- Holds a clear plastic hood over a roll of film.
- Datum: the roll's axis on the rear face of a 6 mm upright plate; x right, z up.
- Plate: two M4 threads at x -72 and -32, z 30. It spans x -100 to 32 and ends at z 40.
- Three M6 screw heads, 10 mm across, stand on the rear face on a 27 mm circle about the axis, one of them straight above it.
- The hood's side walls have their inner faces at x -126 and 115. Each has two holes for M4 screws, 14 mm in front of the datum face, at z 64 and 86.
- The hood weighs about 0.3 kg, centred 81 mm in front of its screws.
- Splashes and wiping.
- 150 a year.

The hood is wider than the plate on both sides, so the bracket must span 241 mm and turn forward at each end. A U of 2 mm stainless sheet does this with two bends. Its back lies on the plate, and its legs fit inside the hood's walls.

The load is small: 0.3 kg at 81 mm is 0.24 N m, or about 5 N on each screw of a pair 22 mm apart. The screws go in from outside and a nut inside the hood would be awkward to hold, so the legs carry self-clinching M4 nuts.

The back starts at z 2, where the axle's screw heads are in the way. A notch 44 mm wide, up to z 21, clears the top head by 2.5 mm. Above z 40 a second cut-out, 125 mm wide, takes away about half of the back between the legs.

The model, in FreeCAD:

```python
"""Hood bracket. The brief's datum lies at x 712, y 386, z 1110; y runs to the rear."""

import FreeCAD as App
import Part
from FreeCAD import Vector

CLINCH = {4: 5.4, 5: 6.4}  # holes of self-clinching nuts
STAND_Y = 380
STAND_T = 6
SPINDLE = (712, 1110)
HOOD_X = (583, 830)
HOOD_T = 3
HOOD_SCREWS, HOOD_BRACKET_SCREWS = [(372, z) for z in (1174, 1196)], [(x, 1140) for x in (640, 680)]
CLEAR = {3: 3.4, 4: 4.5, 5: 5.5, 6: 6.6, 8: 9}


def block(x0, x1, y0, y1, z0, z1, r):
    """A box whose two upright rear edges are rounded."""
    box = Part.makeBox(x1 - x0, y1 - y0, z1 - z0, Vector(x0, y0, z0))
    edges = [e for e in box.Edges
             if abs(e.CenterOfMass.y - y1) < 1e-6
             and min(abs(e.CenterOfMass.x - x0), abs(e.CenterOfMass.x - x1)) < 1e-6]
    return box.makeFillet(r, edges)


def window(x0, x1, z0, z1, r):
    """A cutter through the back sheet, with rounded corners."""
    box = Part.makeBox(x1 - x0, 4, z1 - z0, Vector(x0, back - 3, z0))
    edges = [e for e in box.Edges if abs(e.CenterOfMass.y - (back - 1)) < 1e-6]
    return box.makeFillet(r, edges)


(left, right), back = (HOOD_X[0] + HOOD_T, HOOD_X[1] - HOOD_T), STAND_Y + STAND_T + 2

# U of 2 mm sheet, open to the front, with an inside bend radius of 2
part = block(left, right, 364, back, 1112, 1112 + 94, 4)
part = part.cut(block(left + 2, right - 2, 360, back - 2, 1110, 1210, 2))

part = part.cut(window(SPINDLE[0] - 22, SPINDLE[0] + 22, 1100, 1131, 3))  # clears the axle's screws
part = part.cut(window(left + 22, 733, 1150, 1220, 3))

for x, z in HOOD_BRACKET_SCREWS:
    part = part.cut(Part.makeCylinder(CLEAR[4] / 2, 4, Vector(x, back - 3, z), Vector(0, 1, 0)))
for y, z in HOOD_SCREWS:
    part = part.cut(Part.makeCylinder(CLINCH[4] / 2, HOOD_X[1] - HOOD_X[0], Vector(HOOD_X[0], y, z), Vector(1, 0, 0)))

result = part
Part.show(result)
```
